A 16 mm cable with a TPU jacket passes through each end wall of an outdoor charger's control box. Design the part that keeps water out there, to IP55, from -25 to +40 °C. Each box has two, so we need 60,000 a year.

Measure from the wall's outer seat, on the cable's axis, outward positive. The seat is flat, round and 26 mm across, with a 20 mm hole in its middle; the wall behind it is 3.1 to 3.3 mm thick. A clamp inside the box, its near face at -7 mm, takes the cable's pull, so this part sees only bending and small movements of the cable. Outside, the box's permitted length leaves 26 mm.

The part goes into the wall first. The cable is then pushed through it by hand, and again whenever a damaged lead is changed.

Two joints need sealing, sleeve to wall and sleeve to cable, and the cable must still slide through by hand. I mould the sleeve in TPU, which stretches over the jacket and stands being dragged about.

At the wall, a groove 2.9 mm wide pinches the 3.1 to 3.3 mm wall between a 25.5 mm flange and a 22.1 mm barb. The neck is 20.5 mm across, so it is squeezed in the 20 mm hole. The barb tapers to 19.5 mm at its tip, to start by hand.

On the cable, only one land seals: 15 mm bore, 2.5 mm long. In the wall the bore is at least 16.8 mm and clears the jacket, and cones lead into the land from both sides. The land sits in a free nose beyond the flange, where it can stretch; inside the hole, the wall would stop it.

Groove and barb can't be drawn along the axis, so the mould splits along it, round two core pins that meet behind the land.

The model, in FreeCAD:

```python
"""Sleeve. The bore is clear of the jacket but for one land in the free nose; flange and barb pinch the wall."""

import FreeCAD as App
import Part
from FreeCAD import Vector

CABLE = 16
ENTRY_D = 20
ENTRY_WALL = 3.3
SLEEVE_D = 25.5
SLEEVE_L = 13.5
SLEEVE_LAND = 9
SLEEVE_BORE = CABLE - 1


def turn(*profile):
    """A body of revolution about z from (radius, z) corners."""
    points = [Vector(r, 0, z) for r, z in profile]
    half = Part.Face(Part.makePolygon(points + points[:1]))
    return half.revolve(Vector(0, 0, 0), Vector(0, 0, 1), 360)


land, clear, neck, rim, barb = SLEEVE_BORE / 2, CABLE / 2 + 0.4, ENTRY_D / 2 + 0.25, SLEEVE_D / 2, 0.4 - ENTRY_WALL
sleeve = turn((clear + 0.15, barb - 2.5), (neck - 0.5, barb - 2.5), (neck + 0.8, barb - 0.8), (neck + 0.8, barb), (neck, barb),
              (neck, 0), (rim, 0), (rim, 8), (rim - 0.6, 8.6), (10, 8.6), (10, SLEEVE_L), (clear - 0.2, SLEEVE_L),
              (land, SLEEVE_LAND + 2.5), (land, SLEEVE_LAND), (clear, SLEEVE_LAND - 3))

result = sleeve
Part.show(result)
```
